- Stands in the mouth of a water-cannon nozzle and spreads 80 L/s at 10 bar into a fog cone of 135° full angle.
- Datum: the front face of the hub in the nozzle's throat, which has an M16 thread 28 deep on the axis.
- The throat is 76 in diameter. From 35.5 ahead of the datum its lip flares at the cone's angle.
- A sleeve of 100 bore slides forward over the mouth, to 63 ahead of the datum. It must then turn the cone into a straight jet.
- Allow a discharge factor of 0.92.
- Worst pull: 10 bar on the whole throat.
- Gritty water and foam. It must come out from the front for cleaning.
- One per nozzle, 100 a year.

The flow fixes the gap. At 44.7 m/s and a factor of 0.92, 80 L/s needs 19.5 cm². The baffle's underside is a cone parallel to the flared lip, 9.25 mm from it along the axis. Square to the flow that is 8.5 mm, on a mean diameter of about 73 mm.

The head is 76 mm across, as wide as the throat. Above the cone it runs straight for 14 mm. With the sleeve forward, this leaves a ring of 33 cm² to the 100 mm bore, wider than the gap, so the gap still sets the flow.

It is turned from 6061 bar in one piece with its M16 stem. The weakest section is the 13 mm thread relief: 4.5 kN / 133 mm² = 34 N/mm². A 24 mm shoulder seats on the hub and sets the gap without adjustment.

Two milled notches in the rim let it be unscrewed. The front face also has 4 mm holes, too small for that job. Hard anodising resists the grit.

Left dry, the thread could work loose under the pulsing pull, and a loose baffle would be shot out with the jet. So it goes in with medium threadlocker and its activator, renewed after each cleaning, and is tightened to 30 N m. That clamps the shoulder with about 9.4 kN, twice the pull, and puts 71 N/mm² on the relief, well under the 240 at which 6061-T6 yields. Turn it both ways with a two-peg spanner in the notches: in the 4 mm holes, 14 mm apart, 30 N m would put 2.1 kN on each pin.

CAD program (build123d, mm):

```python
"""Baffle. The ring gap under it, 19.5 cm2, passes 80 l/s at 10 bar as a cone of fog.
z runs forward along the jet; the datum, the hub's front face, lies at z = 388.
Its thread goes in with medium threadlocker and activator, and is tightened to 30 N m."""

import math
from build123d import *

X, Y, Z = Vector(1, 0, 0), Vector(0, 1, 0), Vector(0, 0, 1)


def tan(degrees):
    return math.tan(math.radians(degrees))


OUTLET_BORE = 76


def at(point, z=Z, x=None):
    """A place with its z axis along z."""
    z = Vector(z)
    return Plane(Vector(point), Vector(x) if x is not None else X if abs(z.X) < 1e-6 else Y if abs(z.Y) < 1e-6 else Z.cross(z), z).location


def half(*corners):
    """The half section of a turned piece from (diameter, z); a third number chamfers that corner."""
    given, points = [Vector(c[0] / 2, 0, c[1]) for c in corners], []
    for k, (p, corner) in enumerate(zip(given, corners)):
        near = (given[k - 1], given[(k + 1) % len(given)])
        points += [p + (q - p).normalized() * corner[2] for q in near] if len(corner) > 2 else [p]
    return Face(Wire.make_polygon(points))


def bore(points, way, *corners):
    """Cuts a hole of this half section (diameter, depth) in from each point."""
    tool = Solid.revolve(half((0, corners[0][1]), *corners, *([(0, corners[-1][1])] if corners[-1][0] else [])), 360, Axis.Z)
    add([tool.moved(at(p, way)) for p in points], mode=Mode.SUBTRACT)


def drill(points, way, d, depth, sink=0):
    bore(points, way, *([(sink, 0), (d, (sink - d) / 2)] if sink else [(d, 0)]), (d, depth))


def rod(start, way, d, length, mode=Mode.ADD):
    add(Solid.make_cylinder(d / 2, length, Plane(at(start, way))), mode=mode)


LIP = 426
WEB = (360, 388)
THROAT_D = OUTLET_BORE
FOG_ANGLE = 135
RING_GAP = 9.25
LIP_ROOT = LIP - 6 / tan(FOG_ANGLE / 2)

edge = LIP_ROOT + RING_GAP
with BuildPart() as baffle:
    revolve(half((0, WEB[0]), (16, WEB[0], 1.5), (16, WEB[1] - 5), (13, WEB[1] - 5), (13, WEB[1]), (24, WEB[1]), (24, edge - (THROAT_D - 24) / 2 / tan(FOG_ANGLE / 2)),
                 (THROAT_D, edge), (THROAT_D, LIP + 21, 1.5), (26, LIP + 21), (26, LIP + 22), (0, LIP + 22)))
    for s in (-1, 1):
        rod((0, s * 42, LIP + 11), Z, 26, 12, Mode.SUBTRACT)
    drill([(0, y, LIP + 22) for y in (-7, 0, 7)], -Z, 4, 5)

result = baffle.part
```
